A switch blade needs pressing against its fixed contacts from behind, 40 N at each end. The blade is 84 mm long, with contact ribs 34 mm either side of its centre. Its waist is 15 mm wide and 27.4 mm long.

Behind the blade's back, with contacts closed, there is 3.0 mm to the rotor's floor; with contacts open, 3.3 mm. The floor supports the spring on a rib 2.4 mm wide across the centre. Two jaws, 15.2 mm apart and 27 mm long, stand on either side of the waist and must also keep the spring in place. Outside the jaws, stay within the blade's outline, which tapers from 18.5 mm to 10 mm at its tips.

The force should change little between open and closed. It works beside warm copper, indoors, with no adjustment in service. 120,000 a year.

The room is only 3 mm deep but long, so a bowed leaf fits where coils would not. It is stamped and bent from 0.8 mm stainless 301, which needs no plating.

The middle rests on the rotor's rib and the arms reach the blade 25 mm out. At the centre, 40 N x 25 mm on a section 15 x 0.8 mm gives 6 x 1000 / (15 x 0.8²) = 625 MPa, moderate for hard-rolled 301.

Such an arm deflects about 1.7 mm at 40 N. The 0.3 mm between open and closed therefore changes the force by about 7 N.

As fitted, the leaf rises 2.2 mm; with its thickness it fills the 3.0 mm. A leaf bent to that shape would not press at all, so the arms are bent further in the free state to give the preload: by the 1.7 mm above, so the free leaf rises 2.2 + 1.7 = 3.9 mm. The program draws this free leaf, 4.7 mm high with its thickness, and the bending tool is made for it. Bends have an 8 mm inside radius. The outline has the blade's waist and shoulders, so the same jaws locate it, and it narrows to 12 mm at its tips, 29 mm from the centre.

CAD program (CadQuery, mm):

```python
"""Contact spring, drawn in its free state, before the rotor presses it down. Z = 0 is the blade's back."""

import math

import cadquery as cq

BLADE_W = 18.5
WAIST = 15
WAIST_L = 27.4
LEAF_T, LEAF_L, LEAF_TIP, LEAF_FLAT, LEAF_FOOT = 0.8, 58, 12, 4, 25
LEAF_FITTED, LEAF_PRELOAD = 2.2, 1.7  # rise with the contacts closed, and the deflection that gives 40 N
LEAF_RISE = LEAF_FITTED + LEAF_PRELOAD  # of the free leaf
LEAF_R = 8


def mirrored(corners, sx=-1, sy=1):
    """Half an outline, closed by its mirror image."""
    return corners + [(sx * x, sy * y) for x, y in reversed(corners)]


def waisted(length, tip, tip_r, height):
    """Blank of a blade or its spring: the waist lies between the rotor's jaws."""
    quarter = [(WAIST_L / 2, -WAIST / 2), (WAIST_L / 2, -BLADE_W / 2), (length / 2, -tip / 2)]
    return (
        cq.Workplane("XY")
        .polyline(mirrored(mirrored(quarter, 1, -1)))
        .close()
        .extrude(height, both=True)
        .edges("|Z and (<X or >X)")
        .fillet(tip_r)
        .edges("|Z")
        .filter(lambda e: abs(abs(e.Center().y) - BLADE_W / 2) < 0.01)
        .fillet(0.8)
        .edges("|Z")
        .filter(lambda e: abs(abs(e.Center().y) - WAIST / 2) < 0.01)
        .fillet(0.5)
    )


# Sheet bent up from the feet to the flat, with the inside radius LEAF_R
top = LEAF_RISE + LEAF_T
shift = LEAF_T / 2 * math.tan(math.atan2(LEAF_RISE, LEAF_FOOT - LEAF_FLAT) / 2)
half = [
    (-LEAF_L, 0),
    (-LEAF_FOOT + shift, 0),
    (-LEAF_FLAT + shift, LEAF_RISE),
]
upper_half = [
    (LEAF_L, LEAF_T),
    (LEAF_FOOT + shift, LEAF_T),
    (LEAF_FLAT + shift, top),
]
strip = (
    cq.Workplane("XZ")
    .polyline(mirrored(half) + mirrored(upper_half))
    .close()
    .extrude(BLADE_W, both=True)
)
# inside of the bends
strip = (
    strip.edges("|Y")
    .filter(lambda e: abs(e.Center().x) < LEAF_FOOT + 1 and 0.01 < e.Center().z < top - 0.01)
    .fillet(LEAF_R)
)
# outside of the bends
strip = (
    strip.edges("|Y")
    .filter(lambda e: abs(e.Center().x) < LEAF_FOOT + 1 and not 0.01 < e.Center().z < top - 0.01)
    .fillet(LEAF_R + LEAF_T)
)

leaf = waisted(LEAF_L, LEAF_TIP, 2, LEAF_RISE + LEAF_T + 1).intersect(strip)

result = leaf
```
